- This plate ties an upright leg to the top of a magnet foot on a portable marking head.
- Datum: the middle of the magnet's top face, which is 40 x 100 mm; x points outward, y to the rear.
- Magnet: two M6 screws at y = ±25, with 11.8 mm spring washers.
- Leg: steel, 3 thick and 60 wide, from x = 10 to 13, centred on y = -10. It stands on the plate, joined for good, and has a tab 20 wide and 2.5 long pointing down.
- Magnet lead: 4 mm, rising at y = 41 in a 9 mm rubber bush. The magnet must come off with lead, bush and plug still attached.
- Load: 85 N upward pull or 190 N push through the leg, and the pin's hammering.
- A moving stylus passes at x = -16.5. Oil and wet.
- Both a left and a right foot are needed, 800 plates a year in all.

A flat plate is enough, and mild steel lets the leg be welded on. It is laser cut from 3 mm sheet, 29 x 96 mm, and zinc plated after welding. Its inner edge stays 0.5 mm clear of the stylus.

The leg pulls 11.5 mm from the screw line: 85 x 11.5 = 980 N mm. At that line about 71 mm of plate is left between the openings, which gives roughly 9 MPa. A push goes straight down into the magnet, which reaches 7 mm beyond the leg.

A notch 20.2 mm wide and 3 mm deep in the outer edge takes the leg's tab, so the leg locates itself for welding. The lead's opening is a 10 mm slot that runs out at the rear edge; with a closed hole, lead and plug would have to be threaded through each time the magnet comes off. The plate is flat with plain holes, so the same blank turned over serves the other foot.

The model, in CadQuery:

```python
"""Toe plate. Origin over the magnet's middle; the left one is the right one turned over."""

import cadquery as cq

SIDES = (-1, 1)
CLEAR = {3: 3.4, 4: 4.5, 5: 5.5, 6: 6.6}
SEAM = 0.2
FOOT_X = 105
FOOT_Y = 5
FOOT_SCREW_Y = 25
LEAD_Y = 41
LEG_IN = 115
LEG_T = 3
LEG_Y = -5
TOE_W, TOE_L = 29, 96
TOE_NOTCH = 10
TAB_W = 20
TOE_EDGE = LEG_IN + LEG_T - FOOT_X

tab_notch = (
    cq.Workplane("XY")
    .center(TOE_EDGE, LEG_Y - FOOT_Y)
    .rect(2 * LEG_T, TAB_W + SEAM)
    .extrude(LEG_T)
)
screw_holes = (
    cq.Workplane("XY")
    .pushPoints([(0, s * FOOT_SCREW_Y) for s in SIDES])
    .circle(CLEAR[6] / 2)
    .extrude(LEG_T)
)
lead_notch = (
    cq.Workplane("XY")
    .center(0, TOE_L / 2)
    .slot2D(TOE_L - 2 * LEAD_Y + TOE_NOTCH, TOE_NOTCH, 90)
    .extrude(LEG_T)
)

toe = (
    cq.Workplane("XY")
    .center(TOE_EDGE - TOE_W / 2, 0)
    .rect(TOE_W, TOE_L)
    .extrude(LEG_T)
    .edges("|Z")
    .fillet(1)
    .cut(tab_notch)
    .cut(screw_holes)
    .cut(lead_notch)
)

result = toe
```
